- Fixed support for a track's drive sprocket, so that the belt's pull doesn't reach the gearmotor's shaft.
- Datum: outer face of the motor bracket's 3 mm upright, on the output axis; z outward.
- Behind the upright sits the gearbox. Its 12 mm boss reaches z = 3. It has four M3 threads on a 31 mm circle, whose centre lies 7 mm off the axis. Seen from that centre, they lie 60° and 120° to either side of the axis.
- A hexagonal drive member, 10 mm across flats, turns on the axis from z = 4.5 outward.
- The sprocket has two bearings 15 x 24 x 5, at z = 10 to 15 and z = 22 to 27. They need 0.2 mm of end play and a standard retaining ring, 15 x 1.
- The sprocket's inner face turns at z = 10. Its outer half closes the bearings' bore and turns from z = 30 outward.
- Load: 150 N across the axis at z = 27.
- Mud and water; 40 needed a year.

The stub must be hollow for the turning hexagon, whose corners measure 11.55 mm, and 15 mm outside for the bearings. A bore of 12.1 mm does two jobs: it clears the hexagon by 0.28 mm all round and fits over the gearbox's boss, which centres the stub.

It is turned from 6061 bar in one piece. The flange is 48 mm across, because the farthest gearbox screw lies 19.9 mm from the axis. It is 4 mm thick, which leaves room for button heads under the sprocket. The four screws pass through flange and bracket into the gearbox.

A 17 mm shoulder ends at z = 10 and stops the first bearing. The seat beyond it is 14.98 mm, so the bearings slide on. There the load gives 150 x 17 = 2.6 N·m on a section of 190 mm³, or 13 MPa. The ring's groove starts at z = 27.2, which leaves at least 0.2 mm of end play, or 0.3 mm once thrust has pushed the 1 mm ring to the outer wall of its 1.1 mm groove. 1.2 mm of metal stands outside it, and the stub ends at z = 29.5, 0.5 mm short of the sprocket's outer half.

The model, in OpenSCAD:

```openscad
// Sprocket stub.

$fn = 96;

BAR = 20;
HALF = BAR / 2;
CLEAR_3 = 3.4;
PLATE = 3;
WIDTH = 350;
SIDE_Y = WIDTH / 2 - HALF;
BELT_W = 34;
BELT_Y = 450 / 2 - BELT_W;
// the hollow stub takes the belt's pull
STUB_D = 15;
STUB_SHOULDER_D = 17;
STUB_BORE = 12.1;
STUB_FLANGE_D = 48;
STUB_FLANGE_T = 4;
HUB_RACE_Z = 12;
SNAP_GROOVE_D = 14.3;
SNAP_GROOVE_W = 1.1;
SNAP_EDGE = 1.2;
END_PLAY = 0.2;
GEARBOX_OFFSET = 7;
GEARBOX_CIRCLE = 31;
GEARBOX_HOLES = [for (a = [60, 120, 240, 300])
    [GEARBOX_CIRCLE / 2 * cos(a) - GEARBOX_OFFSET, GEARBOX_CIRCLE / 2 * sin(a)]];
MOTOR_OUT = 13;
STUB_OUT = BELT_Y - SIDE_Y - MOTOR_OUT - PLATE;
RACE_W = 5;
FIT = 0.02;
LEAD_IN = 0.4;
eps = 0.01;

STUB_GROOVE_Z = STUB_OUT + HUB_RACE_Z + RACE_W + END_PLAY;

journal = (STUB_D - FIT) / 2;
end = STUB_GROOVE_Z + SNAP_GROOVE_W + SNAP_EDGE;

// The (radius, z) outline of a round piece.
module half_section() {
    polygon([
        [STUB_BORE / 2, LEAD_IN],
        [STUB_BORE / 2 + LEAD_IN, 0],
        [STUB_FLANGE_D / 2, 0],
        [STUB_FLANGE_D / 2, STUB_FLANGE_T],
        [STUB_SHOULDER_D / 2, STUB_FLANGE_T],
        [STUB_SHOULDER_D / 2, STUB_OUT],
        [journal, STUB_OUT],
        [journal, end - LEAD_IN],
        [journal - LEAD_IN, end],
        [STUB_BORE / 2, end]
    ]);
}

module snap_groove(z) {
    translate([SNAP_GROOVE_D / 2, z])
        square([(STUB_D + 1 - SNAP_GROOVE_D) / 2, SNAP_GROOVE_W]);
}

difference() {
    rotate_extrude()
        difference() {
            half_section();
            snap_groove(STUB_GROOVE_Z);
        }
    for (at = GEARBOX_HOLES)
        translate([at[0], at[1], -eps])
            cylinder(d = CLEAR_3, h = STUB_FLANGE_T + 2 * eps);
}
```
